Five switches and a display sit behind the sloped front of a bench instrument. This part is what the user reads through and presses, with gloves on. It must also keep spills and 70% ethanol out.

Positions are in mm from the middle of its recess, x right and y up the slope.
- Recess: 75.4 x 54.4, 0.2 deep, corner radii 6.2 below and 2.2 above.
- Clear pane: 68 x 16 at (0, 10.5), flush with the recess floor, over a 64 x 12 display opening.
- Key openings: 40 x 21.5 at (-10.5, -11) and 16 x 21.5 at (22.5, -11).
- Plungers: 3.5 across, 0.15 above the recess floor. Program (-24.5, -11), up (-10.5, -6.5), down (-10.5, -15.5), next (3.5, -11), start (21.5, -13).
- Open screw holes: 1.7 across at (-33, -11), (12, -11) and (33, -11).

The switches click at 1.3 N and travel 0.25 mm. A key may take 4 N at most. We build 3,000 a year.

One unbroken film over keys and screw holes leaves no gap for liquid and wipes clean. I use self-adhesive polyester, 0.254 mm thick, which withstands ethanol. The adhesive is left out over the two key openings, or a pressed key would stick to its plunger. The keys are embossed warm, then window and outline are trimmed.

The film measures 75 x 54 mm, which leaves 0.2 mm all round, and stands only 0.05 mm above the housing, so a cloth hardly catches its edge.

The window is 63 x 10.5 mm. It hides the edges of the display opening and leaves at least 2.5 mm of film to bond to the pane all round.

The keys are raised 0.3 mm with 45 degree sides. Their undersides then clear the plungers by 0.15 mm; a flat film would hold every switch partly pressed. Program and next are 8 mm across, start 12 mm. Up and down lie 9 mm apart, where two 8 mm pads would leave a 1 mm strip, so they share one pad of 9.5 x 19.5 mm.

I estimate about 3 N at the click, to be tested.

CAD program (FreeCAD, mm):

```python
"""Overlay."""

import FreeCAD as App
import Part
from FreeCAD import Vector

OVERLAY_L = 75
OVERLAY_W = 54
OVERLAY_R = (6, 2)
FILM = 0.254
EMBOSS = 0.3  # the keys are raised in the film
WINDOW_L, WINDOW_W, WINDOW_V = 63, 10.5, 10.5
KEYS = {"program": (-24.5, -11), "up": (-10.5, -6.5), "down": (-10.5, -15.5), "next": (3.5, -11), "start": (21.5, -13)}
PADS = [(KEYS["program"], 8, 8), ((KEYS["up"][0], KEYS["next"][1]), 9.5, 19.5), (KEYS["next"], 8, 8), (KEYS["start"], 12, 12)]  # middle, width, height


def overlay_film():
    film = Part.makeBox(OVERLAY_L, OVERLAY_W, FILM, Vector(-OVERLAY_L / 2, -OVERLAY_W / 2, 0))
    for side, radius in zip((-1, 1), OVERLAY_R):
        corners = [e for e in film.Edges if e.BoundBox.ZLength > FILM / 2 and e.CenterOfMass.y * side > 0]
        film = film.makeFillet(radius, corners)
    return film


def slot_pad(at, w, h, z):
    x, y = at
    r = w / 2
    s = (h - w) / 2  # from the middle to the centre of each round end
    section = Part.makePolygon([
        Vector(x - r, y - s, z),
        Vector(x + r, y - s, z),
        Vector(x + r - EMBOSS, y - s, z + EMBOSS),
        Vector(x - r + EMBOSS, y - s, z + EMBOSS),
        Vector(x - r, y - s, z),
    ])
    middle = Part.Face(section).extrude(Vector(0, 2 * s, 0))
    end = Part.makeCone(r, r - EMBOSS, EMBOSS, Vector(x, y + s, z), Vector(0, 0, 1), 180)
    other_end = end.rotated(Vector(x, y, z), Vector(0, 0, 1), 180)
    return middle.fuse([end, other_end]).removeSplitter()


def key_pads(z):
    pads = []
    for at, w, h in PADS:
        if h > w:
            pads.append(slot_pad(at, w, h, z))
        else:
            pads.append(Part.makeCone(w / 2, w / 2 - EMBOSS, EMBOSS, Vector(at[0], at[1], z)))
    return pads


window = Part.makeBox(WINDOW_L, WINDOW_W, FILM, Vector(-WINDOW_L / 2, WINDOW_V - WINDOW_W / 2, 0))
overlay = overlay_film().cut(window)
overlay = overlay.fuse(key_pads(FILM)).removeSplitter()
overlay = overlay.cut(key_pads(0))

result = overlay.removeSplitter()
Part.show(result)
```
